Please design the coupling between a driven spindle and the cap that the player turns. It sits in front of a lit cell, so it should block as little light as possible.

Heights are from the cube's middle, along the axis.
- **Spindle end:** 4 mm round with two flats 3.3 mm apart, parallel to two of the cap's sides, from 30.8 to 34 mm, tapering 1 degree a side. It takes a 2 x 5 mm tapping screw with a 3.8 mm head, 1.7 mm high.
- **Bearing:** ends at 30.6 mm and stands still.
- **Cap:** ceiling at 36.8 mm. Four fingers hang from it round a 6.7 mm bore, 1.1 mm thick at the root, with 1.8 mm slots between them on the diagonals. Their barbs close to 6.2 mm and catch at 32.2 mm.

It passes 10.8 mN m both ways without noticeable slack. The cap must come off by hand while this part stays on. We need 60,000 a year.

Clear polycarbonate passes the light and stands the screw's pull, and at 60,000 a year it is moulded.

The socket has the same 1 degree taper as the spindle's flats, so that the screw can draw the two together. With equal widths it can't take up play: the spindle's end meets the socket's floor at 34 mm just as the flats touch, and a socket moulded 0.02 mm too wide stays 0.02 mm loose. So the socket is 0.02 mm narrower, 3.28 mm across the flats at 30.8 mm; the flats then bite 0.02 / (2 x tan 1°) = 0.6 mm before the end lands, and the screw draws them tight. A 1 mm floor lies under the screw's head, which sinks 1.8 mm and stays below the cap's ceiling.

Four arms, 10.8 mm tip to tip, carry the torque into the slots between the fingers. At 1.75 mm wide they have 0.05 mm of play. With a mean radius of 3.9 mm, each arm carries 10.8 / 3.9 / 4 = 0.7 N.

The cap catches under a 6.8 mm bead, 0.8 mm high. Its lower edge is bevelled so that the fingers can be pulled off again. Above the bead the hub is waisted to 6.4 mm, so the fingers bear only with their tips, and a 0.5 mm slope leads them onto the bead.

The model, in build123d:

```python
"""Cross. Its underside is at z = 0, 31 mm from the cube's middle, and z points out toward the cap."""

from build123d import *

OVERALL = 76  # across opposite caps
CAP = 44.5
CAP_WALL = 1.2
DRAFT = 1
PIN_DRAFT = 0.6
SHUT_OFF = 3
PLAY = 0.2  # running fits between mouldings, across and along
SLIP = 0.1  # locating and glued fits, and the bearings
GRIP = 0.05  # press fits
STUB_D = 4
STUB_FLATS = 3.3
STUB_BITE = 0.02  # the socket is that much narrower across its flats, which bite before the spindle's end lands
CROSS_R, CROSS_ARM, CROSS_HUB_D = 5.4, 1.8, 6.8
CROSS_H, CROSS_FLOOR, ARM_T, HUB_H = 5.8, 1, 1.6, 4.6
WAIST_D, BEAD_H = 6.4, 0.8  # above its bead the hub stands clear of the fingers, which bear with their tips only
ARM_W = CROSS_ARM - SLIP / 2  # slips between the fingers' roots
BARB = 0.25
BARB_SLOPE = 30
BARB_RAMP = 0.5
CENTRE_D, CENTRE_HEAD = 2, 3.8
HEAD_ROOM = 1.8
CEILING_Z = OVERALL / 2 - CAP_WALL
CROSS_Z = CEILING_Z - CROSS_H
HEAD_Z = CEILING_Z - HEAD_ROOM  # the centre screw's seat
STUB_Z = CROSS_Z - PLAY
UP = (Align.CENTER, Align.CENTER, Align.MIN)
DOWN = (Align.CENTER, Align.CENTER, Align.MAX)


def level(z):
    return Plane.XY.offset(z)


def two_flats(across, d):
    with BuildSketch(mode=Mode.PRIVATE) as section:
        Circle(d / 2)
        Rectangle(d, across, mode=Mode.INTERSECT)
    return section.sketch


def hub_relief():
    """The four rooms between the cross's arms, from their undersides down to the lead-in of the hub's bead."""
    arms, bead, waist = CROSS_H - ARM_T, CROSS_H - HUB_H + BEAD_H, WAIST_D / 2
    with BuildPart(mode=Mode.PRIVATE) as relief:
        with BuildSketch(level(arms)):
            Circle(CROSS_R)
            for angle in (45, -45):
                Rectangle(CAP, ARM_W, rotation=angle, mode=Mode.SUBTRACT)
        extrude(amount=bead - arms, taper=SHUT_OFF)
        with BuildSketch(Plane.XZ):
            Polygon((0, bead), (CROSS_HUB_D / 2, bead), (waist, bead + BARB_RAMP), (waist, arms), (0, arms), align=None)
        revolve(axis=Axis.Z, mode=Mode.SUBTRACT)
    return relief.part


step = CROSS_H - HUB_H
with BuildPart() as cross:
    with BuildSketch(level(CROSS_H - ARM_T)):
        Circle(WAIST_D / 2)
        for angle in (45, -45):
            SlotOverall(2 * CROSS_R, ARM_W, rotation=angle)
    extrude(amount=ARM_T)
    chamfer(cross.edges().group_by(Axis.Z)[-1], 0.3)
    with BuildSketch(level(step + BEAD_H)):  # the relief leaves the waist of this, and a rib under each arm
        Rectangle(CROSS_HUB_D + PLAY, CROSS_HUB_D + PLAY, rotation=45)
    extrude(amount=HUB_H - ARM_T - BEAD_H, taper=-PIN_DRAFT)
    with Locations((0, 0, step)):
        Cylinder(CROSS_HUB_D / 2, BEAD_H, align=UP)
        chamfer(cross.edges().group_by(Axis.Z)[0], BARB + GRIP, angle=BARB_SLOPE, reference=cross.faces().sort_by(Axis.Z)[0])
        Cylinder(CROSS_HUB_D / 2 - BARB - SLIP, step, align=DOWN)
    add(hub_relief(), mode=Mode.SUBTRACT)
    extrude(level(-PLAY) * two_flats(STUB_FLATS - STUB_BITE, STUB_D), HEAD_Z - CROSS_FLOOR - STUB_Z, taper=DRAFT, mode=Mode.SUBTRACT)
    chamfer(cross.faces().sort_by(Axis.Z)[0].inner_wires().edges(), 0.15)
    with Locations((0, 0, CROSS_H)):
        CounterBoreHole((CENTRE_D + PLAY) / 2, (CENTRE_HEAD + PLAY) / 2, HEAD_ROOM)

result = cross.part
```
